The case carries every piece of a light plunger gauge, 30,000 a year, handled with damp hands; measure from the dial's centre, y up, z toward the viewer. A 45.5 mm gear plate, 2 mm thick, sits at z = 0, turns slightly to set a mesh, and is clamped from behind by M2×5 screws with 0.3 mm washers at x = ±19.6, tips at z = 2.7; round it a 1.5 mm O-ring at z = −1.3 is squeezed by a tenth in a bezel of 49.3 mm bore, with a 48.7 mm bead and its rear edge at z = −3.3. On a vertical axis at z = −8 sit a stem (6.52 mm spigot, 8 mm shoulder at y = −25) and a guide (6.52 mm spigot, 7.2 mm collar at y = 24), loaded with 100 N axially and 50 N sideways 64 mm below centre, while a 51 mm back closes z = −14 with four M2 screws entering 4 mm, at 21.8 mm radius, 30° off vertical.

A thin-walled shell with pads, bosses and ears inside suits die casting at this volume, and aluminium A380 keeps it light. The core has 2.5° of draft, and the wall is about 2.7 mm at the rear. Both end faces are turned.

Two 10 mm wide pads thicken the wall where stem and guide enter. Their 6.5 mm seats are reamed in line, giving 0.02 mm of interference, and 8.2 mm spot faces give the shoulders a square stop.

The front recess is 45.6 mm, so the plate can turn. Two ears take its screws; their thickness follows from the screws: 5 − 0.3 − 2 − 0.7 = 2 mm. Slots of 3.2 by 2.4 mm let the screws move with the plate.

The ring groove is 46.6 mm across, which leaves 1.35 mm for the 1.5 mm cord. The neck is 48.5 mm, to pass inside the bezel's bead. Four 4.8 mm bosses are tapped 5 mm deep. Powder coating protects the outside, with the fits masked.

CAD program (FreeCAD, mm):

```python
"""Case."""

from math import acos, atan2, cos, degrees, hypot, radians, sin, tan
import FreeCAD as App
import Part
from FreeCAD import Vector


def polar(r, angle, centre=(0, 0)):
    return centre[0] + r * cos(radians(angle)), centre[1] + r * sin(radians(angle))


M2 = 2
M2_PITCH = 0.4
M2_CLEAR = 2.4
EDGE = 0.15
SEAT_D = 6.5
SHOULDER = 25
SPOT_D = 8.2
TOP_SHOULDER = 24
AXIS_Z = -8  # the spindle's axis
PLATE_D = 45.5
CASE_D, CASE_REAR, CASE_RIM, RECESS_D = 51, -14, 1.5, PLATE_D + 0.1
CASE_BORE, CORE_DRAFT, CORE_R, CAST_STOCK = 45.7, 2.5, 1.5, 0.4
NECK_D, NECK_Z, GROOVE_D, GROOVE_W = 48.5, -3.4, 46.6, 1.8
RING_Z = -1.3
PAD_W, PAD_Y, BOSS_D, BOSS_TAP = 10, 19.6, 4.8, 5
BACK_SCREWS = [polar(21.8, a) for a in (60, 120, 240, 300)]
PLATE_SCREWS = [polar(19.6, a) for a in (0, 180)]  # their tips locate the inner dial
EAR_T, EAR_W, EAR_X, EAR_SLOT = 2, 8, 17.2, (3.2, M2_CLEAR)  # the slots let the plate turn into mesh


def turn(*points):
    """Revolves a half section, given as (diameter, z), about the z axis."""
    outline = [Vector(d / 2, 0, z) for d, z in points]
    face = Part.Face(Part.makePolygon(outline + outline[:1]))
    return face.revolve(Vector(0, 0, 0), Vector(0, 0, 1), 360)


def core_depth(pitch, depth):
    """How deep a blind thread is drilled."""
    return depth + 1.6 * pitch


def tapped_hole(d, pitch, depth, point=140):
    """A blind thread down from z = 0, over its core hole and the drill's point."""
    core, floor = d - pitch, -core_depth(pitch, depth)
    return turn((0, 0), (d, 0), (d, -depth), (core, -depth), (core, floor), (0, floor - core / 2 / tan(radians(point / 2))))


def section(rounds, inset, z):
    """A smooth outline through rounds, given anticlockwise as (x, y, radius); a negative radius bulges inwards."""
    following = rounds[1:] + rounds[:1]
    normals = []  # the outward direction where each round ends
    for (x0, y0, r0), (x1, y1, r1) in zip(rounds, following):
        dx, dy = x1 - x0, y1 - y0
        if r0 == r1:
            normals.append(degrees(atan2(-dx, dy)))
        elif r0 > r1:
            normals.append(degrees(atan2(dy, dx)))
        else:
            normals.append(degrees(atan2(-dy, -dx)))

    edges = []
    for i, (x, y, r) in enumerate(rounds):
        start, end = normals[i - 1], normals[i]
        sweep = (end - start) % 360 if r > 0 else -((start - end) % 360)
        points = [Vector(*polar(r - inset, a, (x, y)), z) for a in (start, start + sweep / 2, end)]
        edges.append(Part.Arc(*points).toShape())
        x1, y1, r1 = following[i]
        if r == r1:
            corner = Vector(*polar(r1 - inset, end, (x1, y1)), z)
            edges.append(Part.LineSegment(points[-1], corner).toShape())
    return Part.Wire(edges)


def drafted(rounds, height, draft):
    """A solid up from z = 0 that narrows by the draft angle."""
    inset = height * tan(radians(draft))
    return Part.makeLoft([section(rounds, 0, 0), section(rounds, inset, height)], True, True)


def core_round(x, y, r, side):
    """The core's round between the bore and a boss of radius r, on one side of the boss."""
    d, reach = hypot(x, y), CASE_BORE / 2 - CORE_R
    swing = acos((d**2 + reach**2 - (r + CORE_R) ** 2) / (2 * d * reach))
    return (*polar(reach, degrees(atan2(y, x) + side * swing)), CORE_R)


def case_hollow():
    """The cored inside of the case: pads for stem and guide, bosses for the back, and two ears for the plate."""
    rear, front = CASE_REAR - CAST_STOCK, CASE_RIM + CAST_STOCK
    bore = (0, 0, CASE_BORE / 2)
    boss_x, boss_y = BACK_SCREWS[0]
    pad_r = 1
    pad_x, pad_y = PAD_W / 2 - pad_r, PAD_Y + pad_r
    quarter = [
        core_round(boss_x, boss_y, BOSS_D / 2, -1),
        (boss_x, boss_y, -BOSS_D / 2),
        core_round(boss_x, boss_y, BOSS_D / 2, 1),
        bore,
        core_round(pad_x, pad_y, pad_r, -1),
        (pad_x, pad_y, -pad_r),
    ]
    half = [bore] + quarter + [(-x, y, r) for x, y, r in reversed(quarter)]
    mouth = half + [(-x, -y, r) for x, y, r in half]
    hollow = drafted(mouth, front - rear, CORE_DRAFT).translated(Vector(0, 0, rear))

    height = front + EAR_T
    ear_r = 2.5
    c = EAR_W / 2 - ear_r
    ear = drafted([(c, -c, ear_r), (c, c, ear_r), (-c, c, ear_r), (-c, -c, ear_r)], height, -CORE_DRAFT)
    length, width = EAR_SLOT
    c = (length - width) / 2
    slot = drafted([(0, -c, width / 2), (0, c, width / 2)], height, CORE_DRAFT)
    for side, (x, y) in zip((1, -1), PLATE_SCREWS):
        slotted = ear.translated(Vector(side * (EAR_X + EAR_W / 2), 0, -EAR_T)).cut(slot.translated(Vector(x, y, -EAR_T)))
        hollow = hollow.cut(slotted)
    return hollow


case = turn((0, CASE_REAR), (CASE_D - 2 * EDGE, CASE_REAR), (CASE_D, CASE_REAR + EDGE), (CASE_D, NECK_Z), (NECK_D, NECK_Z),
            (NECK_D, CASE_RIM - 2 * EDGE), (NECK_D - 2 * EDGE, CASE_RIM), (RECESS_D, CASE_RIM), (RECESS_D, 0), (0, 0))
low, high = RING_Z - GROOVE_W / 2, RING_Z + GROOVE_W / 2
case = case.cut(turn((GROOVE_D, low), (CASE_D, low), (CASE_D, high), (GROOVE_D, high)))
case = case.cut(case_hollow())
for side, shoulder in ((-1, SHOULDER), (1, TOP_SHOULDER)):
    seat, inward = Vector(0, side * CASE_D / 2, AXIS_Z), Vector(0, -side, 0)
    case = case.cut(Part.makeCylinder(SEAT_D / 2, CASE_D / 4, seat, inward))
    case = case.cut(Part.makeCylinder(SPOT_D / 2, CASE_D / 2 - shoulder, seat, inward))
thread = tapped_hole(M2, M2_PITCH, BOSS_TAP).rotated(Vector(0, 0, 0), Vector(1, 0, 0), 180)
for x, y in BACK_SCREWS:
    case = case.cut(thread.translated(Vector(x, y, CASE_REAR)))

result = case.removeSplitter()
Part.show(result)
```
